The pod hangs from the wing through two of these, one at each wing frame, so 80 a year. Nearly all the pod's weight can fall on one: design for 2.4 kN.

Datum is your top face, midway between the wing bolts. Two M8 wing bolts come from above at ±70 mm and screw into your part. The frame, 9 mm birch plywood, stands upright with its face 15.9 mm from the bolts' line. Its top rail is 30 mm deep, starting level with your top. Under the rail is an opening 224 wide with upper corners of 30 radius; beyond it are the frame's uprights. Under the front one a connector plate hangs on two M4 screws at ±30, in line with the wing bolts. The deck skin lies just above.

The load must go from two bolts into plywood without splitting it, and plywood is strongest here in the corners, where rail meets upright. So the part is a bar under the wing bolts with an ear at each end reaching out over those corners.

The bar is 31.75 × 15.88 mm 6061 aluminium, 190 mm long, tapped M8 and M4. The ears are 8 mm thick, 20.4 mm deep and reach 137 mm from the middle. Each takes two M5 screws, at 104 and 129 mm and 17.5 mm down. Four screws share 2.4 kN, so each presses 600 / (5 × 9) = 13 MPa on the wood.

Just outside the bar an ear bends with 1.2 kN × 21.5 mm = 26 N m, or about 46 MPa. A 7 mm radius eases that corner. The ears are milled from stock and the holes drilled and tapped in a jig.

CAD program (CadQuery, mm):

```python
"""Frame cap. Its origin is on top, between the wing bolts; it lies against its frame on the +x side."""

import cadquery as cq

PORT = 1
STARBOARD = -1
SIDES = {PORT: "port", STARBOARD: "starboard"}
WING_BOLT_Y = 70
CAP_BAR = (31.75, 190, 15.88)
CAP_EAR_T, CAP_EAR_Y, CAP_EAR_Z, CAP_EAR_R = 8, (80, 137), (-25.4, -5), 7  # a frame cap's ears, from its top: the pod hangs from them by the wing frames' uprights
CAP_SCREWS = (-129, -104, 104, 129)
CAP_SCREW_Z = -17.5
PLUG_SCREW_Y = 30


face = CAP_BAR[0] / 2
part = cq.Workplane("XY").box(*CAP_BAR, centered=(True, True, False)).translate((0, 0, -CAP_BAR[2]))
for s in SIDES:
    ear = (
        cq.Workplane("XY", origin=(face - CAP_EAR_T / 2, s * sum(CAP_EAR_Y) / 2, CAP_EAR_Z[0]))
        .rect(CAP_EAR_T, CAP_EAR_Y[1] - CAP_EAR_Y[0])
        .extrude(CAP_EAR_Z[1] - CAP_EAR_Z[0])
    )
    corner = (face - CAP_EAR_T, s * CAP_BAR[1] / 2, (CAP_EAR_Z[1] - CAP_BAR[2]) / 2)
    part = (
        part.union(ear)
        .edges("|Z")
        .edges(cq.selectors.NearestToPointSelector(corner))
        .fillet(CAP_EAR_R)
    )

part = (
    part.faces(">Z").workplane(origin=(0, 0, 0))
    .pushPoints([(0, s * WING_BOLT_Y) for s in SIDES]).hole(8)
    .faces(">Z").workplane(origin=(0, 0, 0))
    .pushPoints([(0, s * PLUG_SCREW_Y) for s in SIDES]).hole(4)
)

screws = (
    cq.Workplane("YZ", origin=(face, 0, 0))
    .pushPoints([(y, CAP_SCREW_Z) for y in CAP_SCREWS])
    .circle(5 / 2)
    .extrude(-CAP_EAR_T)
)

result = part.cut(screws)
```
